Inside each fork of the pallet truck a rod in compression swings the load rollers down. I'm after its middle piece, which also sets the length.

The rod's two pins are 892 mm apart. From the crank pin comes a stud with an M20 x 1.5 thread that ends 186 mm from that pin. From the roller end comes a stud with an M20 x 2.5 thread that ends 738 mm from the crank pin. Both threads are right-hand, both need 30 mm of engagement, and each stud has a lock nut.

The force is 36 kN. The fork's top plate is 17 mm above the rod's axis. Every millimetre of rod length moves the rollers by 4.5 mm, and the fitter levels the forks here with both pins in place. Floor dirt and some cleaning water get in from below. Make it for 300 a year.

Buckling decides the diameter. Over 892 mm, a 20 mm bar, the size of the threads, would give way at about 20 kN. A 30 mm bar holds about 104 kN, nearly three times the load, and leaves 2 mm under the fork's top plate.

The piece is 620 mm long: the 552 mm between the studs plus 33 mm of the fine thread and 35 mm of the coarse one. It is S355 bar, sawn, tapped at both ends and zinc-plated against the wet.

The two threads make the adjustment. A turn gains 2.5 mm at one end and loses 1.5 at the other, so the rod grows by 1 mm and the rollers move 4.5. Opposite-hand threads would move them several times as far. With just the needed 30 mm engaged at each end, a 612 mm piece has nothing left to screw out: the first turn that lengthens the rod leaves the coarse thread 27.5 mm, and the first that shortens it leaves the fine one 28.5. So the piece is 8 mm longer, and is set with 33 mm of the fine thread and 35 mm of the coarse one engaged. That gives two turns either way, 9 mm at the rollers, with 30 mm still held at both ends. Each thread is 40 mm deep, enough for the 36 mm of fine stud and 40 mm of coarse stud that are then screwed in at most.

An 8 mm cross hole, 70 mm from the fine end and clear of its thread, takes a bar for turning.

CAD program (build123d, mm):

```python
"""Push rod. A turnbuckle between a fine and a coarse thread: one turn makes it 1 longer, which levels the fork with the pins in place.
z runs toward the rollers from the fine end, which lies 153 from the crank pin."""

import math
from build123d import *

sin = lambda degrees: math.sin(math.radians(degrees))
cos = lambda degrees: math.cos(math.radians(degrees))
polar = lambda r, angle, centre=(0, 0): (centre[0] + r * cos(angle), centre[1] + r * sin(angle))
UP = (0, 0, 1)
DOWN = (0, 0, -1)
FRONT = (1, 0, 0)
CUT = Mode.SUBTRACT
PITCH = {3: 0.5, 4: 0.7, 5: 0.8, 6: 1, 8: 1.25, 10: 1.5, 12: 1.75, 20: 2.5}
AXLE = (-62, 107)
CRANK_THROW = 64
CRANK_LAG = 45.5
ROD_PIN = polar(CRANK_THROW, 270 - CRANK_LAG, AXLE)
ROCKER = (795, 30)
ROCKER_THROW = 32
ROCKER_LEAD = 110
ROCKER_EAR = polar(ROCKER_THROW, ROCKER_LEAD, ROCKER)
ROD_D, ROD_SPAN, STUD_REACH, FINE_PITCH, TOMMY_D = 30, math.dist(ROD_PIN, ROCKER_EAR), 119, 1.5, 8
ROD_THREAD = 40


def pattern(start, way):
    """One place or a list of places, all facing the same way."""
    return Locations(*[Plane(spot, z_dir=way) for spot in (start if isinstance(start, list) else [start])])


def rod(start, way, d, length, mode=Mode.ADD):
    with pattern(start, way):
        Cylinder(d / 2, length, align=(Align.CENTER, Align.CENTER, Align.MIN), mode=mode)


def bore(start, way, d, depth):
    rod(start, way, d, depth, CUT)


def tapped(start, way, size, depth):
    """A blind metric thread, with its core hole three pitches deeper."""
    bore(start, way, size, depth)
    bore(start, way, round(size - PITCH[size] + 0.001, 1), depth + 3 * PITCH[size])


ROD_FROM = 153  # engages 33 of the fine thread, and STUD_REACH 35 of the coarse one: two turns either way keep 30
TOMMY_Z = 70
ROD_L = ROD_SPAN - ROD_FROM - STUD_REACH

with BuildPart() as part:
    rod((0, 0, 0), UP, ROD_D, ROD_L)
    tapped((0, 0, ROD_L), DOWN, 20, ROD_THREAD)
    bore((0, 0, 0), UP, 20, ROD_THREAD)
    bore((0, 0, 0), UP, 20 - FINE_PITCH, ROD_THREAD + 3 * FINE_PITCH)
    bore((-ROD_D / 2, 0, TOMMY_Z), FRONT, TOMMY_D, ROD_D)  # for a tommy bar

result = part.part
```
